Chain rollers at the mouth of a telescopic boom turn on this fixed pin. Two upright ears hold it; they are 8 mm thick, 102 mm apart inside and 118 mm outside, with 30 mm holes. The rollers' lined bushes have a 30 mm bore and are 30 mm long. In one mouth a single roller sits in the middle and presses with up to 40 kN. In the other, two rollers sit 34 mm either side of the middle with up to 40 kN each. The pin must come out for service from one side, and it stands in rain. Two go into each crane, so 400 a year.

The single roller in the middle is the worse case. Half its load, 20 kN, acts on a lever of 47.5 mm: 55 from the middle of an ear, less 7.5 for the spread of the bush. That is 950 N m, or 360 MPa in a shank of 29.95 mm. Mild steel would bend, so I choose tempered 42CrMo4, which yields well above that. The pin is turned and zinc plated.

A 38 mm head, 6 mm high, stops it on one side. The far end is tapped M10 for a bolt with a washer. With a plain round head and the chain slack, the pin would turn along with that bolt, which then couldn't be freed or tightened properly. So the head has two flats, 32 mm across, for a second spanner; that still leaves it 1 mm proud of the shank at each flat. Under the head the shank measures 119.6 mm, 1.6 more than the ears. The washer then seats on the pin, and tightening the bolt can't squeeze the ears onto the rollers.

CAD program (OpenSCAD, mm):

```openscad
// Roller pin.

$fn = 96;

RUN_PLAY = 0.05;
PIN_FLOAT = 0.8;  // under a pin's head and under its washer: the washer seats on the pin, also where the fork's plates are rolled thick
HEAD_H = 6;
HALF = [78, 69, 60, 51];
ROLLER_PIN_D = 30;
HEAD_T = 8;
HEAD_OUT = HALF[3] + HEAD_T;

d = ROLLER_PIN_D - RUN_PLAY;
grip = 2 * HEAD_OUT;
head = 38;
flat = 16;  // from the middle to each of two flats: a 32 mm spanner holds the pin while its bolt is turned
height = HEAD_H;
chamfer = 1;
bore_d = 10;
bore_depth = 20;
eps = 0.01;

r = d / 2;
end = -grip - PIN_FLOAT;
top = PIN_FLOAT + height;

module blank() {
    rotate_extrude()
        polygon([
            [0, end],
            [r - chamfer, end],
            [r, end + chamfer],
            [r, PIN_FLOAT],
            [head / 2, PIN_FLOAT],
            [head / 2, top - chamfer],
            [head / 2 - chamfer, top],
            [0, top]
        ]);
}

difference() {
    blank();

    translate([0, 0, end - eps])
        cylinder(d = bore_d, h = bore_depth + eps);

    for (side = [0, 1])
        mirror([side, 0, 0])
            translate([flat, -head, 0])
                cube([head - flat, 2 * head, top + eps]);
}
```
